- Top of a brushless motor's spinning bell: joins shaft, magnet ring and propeller. 12,000 a year.
- Datum: motor axis; z = 0 at the motor's mounting face.
- Shaft: 6.01 mm seat above a 7.4 mm collar whose top is at z = 24.2. The seat ends at z = 29.5; a 5 mm nose continues above, threaded M5 from z = 35.
- Propeller: plastic hub, underside at z = 30, clamped down by a nut on that thread. It must not slip.
- Steel ring: 34 mm outside, 31.2 mm bore, top face at z = 21.2, bonded on.
- Inside the ring: 14 evenly spaced magnets, 5 mm wide, with tops at z = 19.5. They need locating while their glue sets.
- Fixed coils below reach z = 21.15 at radius 12.8 and need cooling air. Their iron core, 28 mm across, reaches z = 19.
- Speed up to 20,000 rpm; peak torque 0.42 N·m.

Everything must run true at 20,000 rpm, so skirt, dish and bore are turned in one chucking. The skirt, 31.16 mm across, bonds into the ring, and the rim above it seats on the ring's top face. Fourteen notches 5.2 mm wide in the skirt space the magnets.

Eight milled windows let air through to the coils. The spokes between them are 1.8 mm wide and at least 2 mm deep. At peak torque each carries 420 / (8 x 14.4) = 3.6 N; even as a 7.6 mm cantilever it stays under 30 MPa, low for 7075-T6. The dished underside clears the coils by about 0.9 mm.

The 6 mm bore is a light press on the shaft, and the propeller nut clamps the cap down on the collar. Twelve V grooves, 0.4 mm deep, let the plastic hub bed in so that it cannot slip. A countersink keeps the grooves clear of the press fit. The cap is anodised.

CAD program (CadQuery, mm):

```python
"""Bell cap."""

import math
import cadquery as cq

STATOR_L = 12
STATOR_Z = 7
BELL_D = 34
RING_TOP = 21.2
RING_BORE = 31.2
POLES = 14
MAGNET_W = 5
MAGNET_L = 13
MAGNET_Z = STATOR_Z + (STATOR_L - MAGNET_L) / 2
SKIRT_D, SKIRT_BORE, SKIRT_Z = RING_BORE - 0.04, 29.2, 17  # bonded into the ring
NOTCH_W, NOTCH_TOP = MAGNET_W + 0.2, MAGNET_Z + MAGNET_L + 0.2
SERRATIONS, SERRATION_DEPTH = 12, 0.4  # V grooves in the propeller's seat, into which the hub beds
CAP_RIM_TOP, CAP_RIM_BEVEL, CAP_CROWN, CAP_BOSS_D, PROP_Z = 23.2, 1, 26.5, 10.5, 30
CAP_DISH, CAP_SEAT_Z, CAP_SEAT_D = 21.6, 24.2, 10
WINDOWS, SPOKE_W, WINDOW_IN, WINDOW_OUT, WINDOW_R, WINDOW_BEVEL = 8, 1.8, 6.8, 14.4, 1.3, 0.4
CAP_BORE = 6
CAP_SINK = 0.6  # the serrations end in this countersink, clear of the press fit
LEAD_IN = 0.3


def turned(profile):
    """A round piece from its half section (radius, z)."""
    return cq.Workplane("XZ").polyline(profile).close().revolve(360, (0, 0, 0), (0, 1, 0))


CAP_OUTSIDE = [(CAP_BOSS_D / 2 - LEAD_IN, PROP_Z), (CAP_BOSS_D / 2, PROP_Z - LEAD_IN), (CAP_BOSS_D / 2, CAP_CROWN), (BELL_D / 2 - CAP_RIM_BEVEL, CAP_RIM_TOP),
               (BELL_D / 2, CAP_RIM_TOP - CAP_RIM_BEVEL), (BELL_D / 2, RING_TOP)]
CAP_SKIRT = [(SKIRT_D / 2 - LEAD_IN, SKIRT_Z), (SKIRT_D / 2, SKIRT_Z + LEAD_IN), (SKIRT_D / 2, RING_TOP)]
CAP_INSIDE = [(SKIRT_BORE / 2, SKIRT_Z), (SKIRT_BORE / 2, CAP_DISH), (CAP_SEAT_D / 2, CAP_SEAT_Z), (CAP_BORE / 2 + LEAD_IN, CAP_SEAT_Z), (CAP_BORE / 2, CAP_SEAT_Z + LEAD_IN)]


def crown_height(radius):
    (inner, high), (outer, low) = CAP_OUTSIDE[2:4]
    return high + (low - high) * (radius - inner) / (outer - inner)


def window_corner(radius):
    """Where the side of a spoke meets the circle of this radius."""
    angle = math.pi / WINDOWS - math.asin(SPOKE_W / 2 / radius)
    return radius * math.cos(angle), radius * math.sin(angle)


def cap_window():
    """One window between two spokes, about +x."""
    (xi, yi), (xo, yo) = window_corner(WINDOW_IN), window_corner(WINDOW_OUT)
    return (
        cq.Workplane("XY")
        .moveTo(xi, -yi)
        .threePointArc((WINDOW_IN, 0), (xi, yi))
        .lineTo(xo, yo)
        .threePointArc((WINDOW_OUT, 0), (xo, -yo))
        .close()
        .extrude(PROP_Z)
        .edges("|Z")
        .fillet(WINDOW_R)
    )


def on_window_rim(spot):
    radius = math.hypot(spot.x, spot.y)
    return WINDOW_IN - 0.01 < radius < WINDOW_OUT + 0.01 and abs(spot.z - crown_height(radius)) < 0.01


cap = turned([*CAP_OUTSIDE, *CAP_SKIRT[::-1], *CAP_INSIDE, (CAP_BORE / 2, PROP_Z - CAP_SINK), (CAP_BORE / 2 + CAP_SINK, PROP_Z)])

window = cap_window()
for i in range(WINDOWS):
    cap = cap.cut(window.rotate((0, 0, 0), (0, 0, 1), i * 360 / WINDOWS))
cap = cap.edges().filter(lambda edge: all(on_window_rim(edge.positionAt(t)) for t in (0, 0.5, 1))).chamfer(WINDOW_BEVEL)

# notches in the skirt space the magnets
notches = cq.Workplane("XY").polarArray(RING_BORE / 2 - 0.5, 0, 360, POLES).rect(3, NOTCH_W).extrude(NOTCH_TOP)
cap = cap.cut(notches)

serration = (
    cq.Workplane("XY")
    .box(3, *[2 * math.sqrt(2) * SERRATION_DEPTH] * 2)
    .rotate((0, 0, 0), (1, 0, 0), 45)
    .translate(((CAP_BORE + CAP_BOSS_D) / 4, 0, PROP_Z + SERRATION_DEPTH))
)
for i in range(SERRATIONS):
    cap = cap.cut(serration.rotate((0, 0, 0), (0, 0, 1), i * 360 / SERRATIONS))

result = cap
```
